The basin of a polishing machine needs an outlet stub for rinse water and silica slurry, pH 10, flowing by gravity at 1.8 l/min. The datum is the basin's floor, upper face.

The basin is PVC, 3 thick, with a 25 mm hole. Below it a standard PVC elbow is cemented on; its socket for 25 mm pipe is 19 deep, with its mouth 8 below the datum and its bottom at 27. The elbow's bore is 19. Nothing may stand above the floor, or liquid will stay behind. The joint to the basin must be tight for good and carry the elbow and part of a full hose, under 5 N, plus the push when the hose is fitted. One per machine, 120 a year.

PVC is the natural choice, since it can be welded to the basin and cemented into the elbow, with no seal or nut to loosen. At this volume I turn it from rod.

The stub is 27 long. Its upper end fills the basin's hole and finishes flush with the floor, so no puddle is left. Under the floor a flange, 31 across and 3 thick, seats against the basin. It sets the depth, gives the weld a shoulder and spreads the push of fitting the hose. The flange ends 2 above the elbow's mouth, so the spigot can reach the socket's bottom.

The spigot is 24.9 across, with a lead-in that keeps it from scraping the cement away. The bore is 19, the same as the elbow's, so there is no step to catch slurry. At 1.8 l/min the water moves at only 0.11 m/s when the bore is full.

The model, in build123d:

```python
"""Drain spout, upright; the datum, the upper face of the basin's floor, is at z = 218."""

from build123d import *

BASIN_FLOOR = 218
BASIN_T = 3
DRAIN_D = 25
DRAIN_BORE = 19
SPOUT_LOW = 191


def section(*points):
    """Half section of a round piece: (radius, height), or (radius, height, rounding)."""
    with BuildSketch() as half:
        Polygon(*[point[:2] for point in points], align=None)
        for r, z, rounding in (point for point in points if len(point) == 3):
            fillet(half.vertices().sort_by_distance((r, z, 0))[0], rounding)
    return Plane.XZ * half.sketch


r, flange, bore, under = DRAIN_D / 2 - 0.05, DRAIN_D / 2 + 3, DRAIN_BORE / 2, BASIN_FLOOR - BASIN_T
with BuildPart() as spout:
    revolve(section((bore, SPOUT_LOW), (r - 1, SPOUT_LOW), (r, SPOUT_LOW + 2), (r, under - 3), (flange, under - 3), (flange, under), (r, under), (r, BASIN_FLOOR), (bore, BASIN_FLOOR)), Axis.Z)

result = spout.part
```
